This is the frame of a 3.7 g hobby servo, 7.8 mm high between two 20 x 8.4 mm covers and passing a 20.4 x 9.1 mm cut-out. Measured from the middle of its upper seam, it holds a 6 x 10 mm motor at x = 6.3 (face at -1.7, a 1.9 mm pinion hub passing upward), a 6.2 mm potentiometer at x = -5.8 (face at -1.5, 2.4 mm bush, flat 2.7 mm toward +x), and 0.8 mm gear pins at x = 2.8 and -1.5 with feet at -1.3 and -2.6, whose lowest gears, up to 7 mm across, start at -0.35. A gear at x = -5.8, underside at 0.55, pushes down with 30 N; a 7.1 x 0.8 mm board, top at -9.9, has 1 mm edge notches at x = 1.8; three 0.8 mm lead cores leave at the -x end, centred at -11.1; and 1 mm screws pass at (±9.05, ±3.25). We need 200,000 a year, in translucent blue.

Everything hangs from one deck, so I put it across the case, 0.8 mm thick and sunk 0.7 mm below the seam to make room for the lowest wheel. A 7 mm wheel inside 8.4 mm leaves walls of 0.5 mm; tinted PA6 fills those and stays translucent.

The part is injection moulded and draws up and down. Six crush ribs centre the motor, which a plain moulded bore could not do reliably. Ribs also press the potentiometer against its flat, while the deck grips its bush. The pins are pressed to the floors of blind holes, 0.9 and 2.2 mm deep, which sets their height.

The 30 N push lands on a ring round the bush, open toward the neighbouring wheel. Its top is at 0.5 mm, so the gear has 0.05 mm of end play.

Below, four fingers meet the board's top face, and two 1.08 mm pegs grip it by its notches. A tongue at the end wall squeezes the lead by 0.2 mm. A 0.3 mm spigot locates the top cover.

The model, in build123d:

```python
"""Middle case. Origin: the middle of the upper seam."""

import math
from build123d import *

LENGTH = 20.0
WIDTH = 8.4
CORNER_R = 0.55
WALL, DRAFT, STEEP_DRAFT, SPIGOT_DRAFT = 0.5, 0.5, 1.0, 5.0
BASE_Z = 0.3
BOTTOM_H = 5.0
MIDDLE_H = 7.8
LOWER_SEAM = BASE_Z + BOTTOM_H
UPPER_SEAM = LOWER_SEAM + MIDDLE_H
ROOM_L, ROOM_W = LENGTH - 2 * WALL, WIDTH - 2 * WALL
SLIP_FIT = 0.02
PRESS = 0.01
FIT = 0.12
END_PLAY = 0.05
CRUSH, CRUSH_RIB_R = 0.1, 0.3
BORE_CHAMFER, LEAD_IN, POCKET_LEAD_IN, LAND = 0.08, 0.15, 0.3, 0.04  # a land parts two drafted faces
SCREW_D = 1.0
SCREW_INSET = 0.95
SCREW_CLEAR_D = SCREW_D + FIT
BOSS_R = 1.0
TOP_BOSS_R = 0.9
SCREW_PLACES = [(sx * (LENGTH / 2 - SCREW_INSET), sy * (WIDTH / 2 - SCREW_INSET)) for sx in (-1, 1) for sy in (-1, 1)]
MOTOR_CENTRES, GEAR_CENTRES = 3.5, 4.3
OUTPUT_X = -5.8
PIN_B_X = OUTPUT_X + GEAR_CENTRES
PIN_A_X = PIN_B_X + GEAR_CENTRES
MOTOR_X = PIN_A_X + MOTOR_CENTRES
PIN_D = 0.8
PIN_A_Z = -1.3
PIN_B_Z = -2.6
PIN_BOSS_D = 1.9
RIB_X, RIB_W, RIB_REACH = 1.4, 1.0, 0.75
DECK_TOP, DECK_T, THRUST_D, THRUST_H, THRUST_RING_D, THRUST_RING_ANGLE, WHEEL_GAP = -0.7, 0.8, 1.6, 0.3, 3.6, 240, 0.35
SPIGOT_H, SPIGOT_T, SPIGOT_BREAK_X = 0.3, 0.45, (-3.6, 2.4)
WHEEL_FACES = [0.7, 0.55, 0.9, 1.3, 3.1]
SECOND_Z = DECK_TOP + THRUST_H + END_PLAY
THIRD_Z = SECOND_Z + WHEEL_FACES[1] + WHEEL_GAP
MOTOR_D = 6.0
MOTOR_Z = -1.7
PINION_HOLE_D = 3.0  # in the deck: the hub passes it and turns in it with the stub of its gate
POT_D = 6.2
POT_FLAT = 2.7
POT_BUSH_D = 2.4
POT_Z = DECK_TOP - DECK_T
POT_GRIP = 0.03
SLEEVE_Z, SEAT_L, POCKET_SLOPE, CORING_X = -4.6, 2.4, 18, (-3.6, 4.2)
PEG_X, PEG_D, PEG_GRIP = 1.8, 1.0, 0.08
GATE_PAD_AT, GATE_PAD_D, GATE_PAD_Z = (MOTOR_X, 2.2), 1.0, THIRD_Z - END_PLAY
FINGERS = [(-7.3, 0.8, 0.65), (PEG_X, 1.4, 0.9)]
NOTCH_DRAFT = 3
BOARD_W = 7.1
BOARD_T = 0.8
BOARD_Z = 2.4
CORE_D = 0.8
LEAD_PINCH = 0.2
LEAD_Z = BOARD_Z - CORE_D / 2
NOTCH_W, NOTCH_DEPTH = 3 * CORE_D + FIT, LOWER_SEAM - LEAD_Z + CORE_D / 2
ON_BASE = (Align.CENTER, Align.CENTER, Align.MIN)
HANGING = (Align.CENTER, Align.CENTER, Align.MAX)


def polar(radius, degrees):
    return radius * math.cos(math.radians(degrees)), radius * math.sin(math.radians(degrees))


def lean(height, degrees=DRAFT):
    """How far a drafted wall moves over its height."""
    return height * math.tan(math.radians(degrees))


def level(z):
    return Plane.XY.offset(z)


def sector(inner, outer, start, end):
    with BuildSketch() as outline:
        with BuildLine():
            middle = (start + end) / 2
            ThreePointArc(polar(outer, start), polar(outer, middle), polar(outer, end))
            Line(polar(outer, end), polar(inner, end))
            ThreePointArc(polar(inner, end), polar(inner, middle), polar(inner, start))
            Line(polar(inner, start), polar(outer, start))
        make_face()
    return outline.sketch


def flatted(diameter, flat):
    """A circle with a flat at that distance from its centre, toward +x."""
    with BuildSketch() as outline:
        Circle(diameter / 2)
        with Locations((flat, 0)):
            Rectangle(diameter, diameter, align=(Align.MIN, Align.CENTER), mode=Mode.SUBTRACT)
    return outline.sketch


def ribbed(diameter):
    """A seat for that diameter, clear all round but for six crush ribs."""
    with BuildSketch() as outline:
        Circle((diameter + FIT) / 2)
        with PolarLocations((diameter - CRUSH) / 2 + CRUSH_RIB_R, 6):
            Circle(CRUSH_RIB_R, mode=Mode.SUBTRACT)
    return outline.sketch


def fingers(grow=0.0, past=0.0):
    """The plan of the four fingers over the board; they end that far past the inside of the walls."""
    with BuildSketch() as plan:
        for x, width, reach in FINGERS:
            with Locations((x, ROOM_W / 2 + past)):
                Rectangle(width + 2 * grow, reach + grow + past, align=(Align.CENTER, Align.MAX))
        mirror(about=Plane.XZ)
    return plan.sketch


def gear_room(play=0.0):
    """The inside of the top cover at the seam, between its screw bosses and ribs."""
    with BuildSketch() as room:
        Rectangle(ROOM_L - 2 * play, ROOM_W - 2 * play)
        with Locations(*SCREW_PLACES):
            Circle(TOP_BOSS_R + play, mode=Mode.SUBTRACT)
        with Locations((RIB_X, -ROOM_W / 2), (RIB_X, ROOM_W / 2)):
            SlotOverall(2 * (RIB_REACH + play), RIB_W + 2 * play, rotation=90, mode=Mode.SUBTRACT)
    return room.sketch


def board_room():
    """The inside of the middle case and of the bottom cover at their seam, between the screw bosses."""
    with BuildSketch() as room:
        Rectangle(ROOM_L, ROOM_W)
        with Locations(*SCREW_PLACES):
            Circle(BOSS_R, mode=Mode.SUBTRACT)
    return room.sketch


def notch_outline(depth, play=0.0):
    """The lead's notch, from the lower seam to that depth: u across the case, v toward the base."""
    mouth = NOTCH_W / 2 + lean(NOTCH_DEPTH, NOTCH_DRAFT) - play
    foot = mouth - lean(depth, NOTCH_DRAFT)
    with BuildSketch() as outline:
        Polygon((-mouth, 0), (mouth, 0), (foot, depth), (-foot, depth), align=None)
    return outline.sketch


with BuildPart() as case:
    with BuildSketch(level(-MIDDLE_H)):
        RectangleRounded(LENGTH + 2 * lean(MIDDLE_H / 2), WIDTH + 2 * lean(MIDDLE_H / 2), CORNER_R)
    extrude(amount=MIDDLE_H, taper=DRAFT)

    # A spigot locates the top cover; the gear deck is sunk inside it, and from wall to wall round the second wheel
    extrude(gear_room(SLIP_FIT / 2), amount=SPIGOT_H, taper=SPIGOT_DRAFT)
    with BuildSketch(level(SPIGOT_H)):
        Rectangle(ROOM_L - 2 * SPIGOT_T, ROOM_W - 2 * SPIGOT_T)
        with Locations(*SCREW_PLACES):
            Circle(TOP_BOSS_R + SPIGOT_T, mode=Mode.SUBTRACT)
        with Locations((sum(SPIGOT_BREAK_X) / 2, 0)):
            Rectangle(SPIGOT_BREAK_X[1] - SPIGOT_BREAK_X[0], ROOM_W + SLIP_FIT)
    extrude(amount=DECK_TOP - SPIGOT_H, taper=STEEP_DRAFT, mode=Mode.SUBTRACT)

    # A thrust pad round each pin, and a ring, open toward the second wheel, under the third gear.
    # A push on the output goes through the third gear into this ring, and not into the potentiometer
    with Locations((PIN_A_X, 0, DECK_TOP), (PIN_B_X, 0, DECK_TOP)):
        Cone(THRUST_D / 2 + THRUST_H, THRUST_D / 2, THRUST_H, align=ON_BASE)
    ring = sector(POT_BUSH_D / 2 + LAND, THRUST_RING_D / 2, 180 - THRUST_RING_ANGLE / 2, 180 + THRUST_RING_ANGLE / 2)
    extrude(Pos(OUTPUT_X, 0, DECK_TOP) * ring, amount=THIRD_Z - END_PLAY - DECK_TOP, dir=(0, 0, 1))

    # A pad for the gate, outside the sweep of the wheels
    with Locations((*GATE_PAD_AT, DECK_TOP)):
        Cone(GATE_PAD_D / 2 + lean(GATE_PAD_Z - DECK_TOP, SPIGOT_DRAFT), GATE_PAD_D / 2, GATE_PAD_Z - DECK_TOP, align=ON_BASE)

    # Room for the wires, and the coring between the two sleeves
    with BuildSketch(level(-MIDDLE_H)):
        add(board_room())
        add(fingers(past=WALL), mode=Mode.SUBTRACT)
    extrude(amount=MIDDLE_H + SLEEVE_Z, taper=DRAFT, mode=Mode.SUBTRACT)
    with BuildSketch(level(SLEEVE_Z)):
        with Locations((sum(CORING_X) / 2, 0)):
            Rectangle(CORING_X[1] - CORING_X[0], ROOM_W - 2 * LAND)
        add(fingers(LAND, WALL), mode=Mode.SUBTRACT)
        with Locations((MOTOR_X, 0)):
            Circle((MOTOR_D + FIT) / 2 + WALL, mode=Mode.SUBTRACT)
        add(Pos(OUTPUT_X, 0) * flatted(POT_D + FIT + 2 * WALL, POT_FLAT + FIT / 2 + WALL), mode=Mode.SUBTRACT)
    extrude(amount=POT_Z - SLEEVE_Z, taper=DRAFT, mode=Mode.SUBTRACT)

    # A boss for each gear pin; a web ties the long pin's to the potentiometer's sleeve
    with Locations((PIN_B_X, 0, POT_Z)):
        Box(PIN_B_X - OUTPUT_X - POT_FLAT, PIN_BOSS_D - WALL, POT_Z - PIN_B_Z + WALL, align=(Align.MAX, Align.CENTER, Align.MAX))
    for x, z in ((PIN_A_X, PIN_A_Z), (PIN_B_X, PIN_B_Z)):
        with Locations((x, 0, z - WALL)):
            Cone(PIN_BOSS_D / 2, PIN_BOSS_D / 2 + lean(POT_Z - z + WALL, STEEP_DRAFT), POT_Z - z + WALL, align=ON_BASE)
        with Locations((x, 0, DECK_TOP + THRUST_H)):
            CounterSinkHole((PIN_D - PRESS) / 2, PIN_D / 2 + BORE_CHAMFER, DECK_TOP + THRUST_H - z, 60)

    # Ribbed press seats for the motor and the potentiometer. The deck centres the potentiometer's bush, and the ribs press it against its flat
    extrude(Pos(MOTOR_X, 0, SLEEVE_Z) * ribbed(MOTOR_D), amount=MOTOR_Z - SLEEVE_Z, mode=Mode.SUBTRACT)
    with Locations((MOTOR_X, 0, SLEEVE_Z)):
        Cone((MOTOR_D + FIT) / 2 + LAND, MOTOR_D / 2 - CRUSH, MOTOR_Z - SEAT_L - SLEEVE_Z, align=ON_BASE, mode=Mode.SUBTRACT)
        Cylinder(PINION_HOLE_D / 2, DECK_TOP - SLEEVE_Z, align=ON_BASE, mode=Mode.SUBTRACT)
    seat = ribbed(POT_D) & flatted(2 * POT_D, POT_FLAT)
    mouth = flatted(POT_D + POCKET_LEAD_IN, POT_FLAT + POCKET_LEAD_IN / 2)
    extrude(Pos(OUTPUT_X, 0, SLEEVE_Z) * seat, amount=POT_Z - SLEEVE_Z, dir=(0, 0, 1), mode=Mode.SUBTRACT)
    extrude(Pos(OUTPUT_X, 0, SLEEVE_Z) * mouth, amount=POT_Z - SEAT_L - SLEEVE_Z, taper=POCKET_SLOPE, mode=Mode.SUBTRACT)
    with Locations((OUTPUT_X, 0, POT_Z)):
        Cylinder((POT_BUSH_D - POT_GRIP) / 2, DECK_T, align=ON_BASE, mode=Mode.SUBTRACT)

    # Screw channels, cored from both ends
    channel_r = SCREW_CLEAR_D / 2
    with Locations(*[(x, y, -MIDDLE_H / 2) for x, y in SCREW_PLACES]):
        Cone(channel_r, channel_r + lean(MIDDLE_H / 2), MIDDLE_H / 2, align=ON_BASE, mode=Mode.SUBTRACT)
        Cone(channel_r + lean(MIDDLE_H / 2), channel_r, MIDDLE_H / 2, align=HANGING, mode=Mode.SUBTRACT)

    # The board lies against four fingers, gripped between two pegs, and a tongue squeezes the lead in its notch
    board_top = BOARD_Z + BOARD_T - UPPER_SEAM
    extrude(level(-MIDDLE_H) * fingers(past=-LAND), amount=-MIDDLE_H - board_top, dir=(0, 0, -1), taper=DRAFT)
    with BuildPart() as pegs:
        with Locations(*[(PEG_X, side * BOARD_W / 2, board_top) for side in (-1, 1)]):
            Cylinder((PEG_D + PEG_GRIP) / 2, BOARD_T, align=HANGING)
        chamfer(pegs.edges().group_by(Axis.Z)[0], LEAD_IN)
        Box(LENGTH, BOARD_W + 2 * LAND, 2 * UPPER_SEAM, mode=Mode.INTERSECT)
    end_face = Plane((-LENGTH / 2, 0, -MIDDLE_H), x_dir=(0, -1, 0), z_dir=(1, 0, 0))
    extrude(end_face * notch_outline(NOTCH_DEPTH - CORE_D + LEAD_PINCH, FIT), amount=WALL)

result = case.part
```
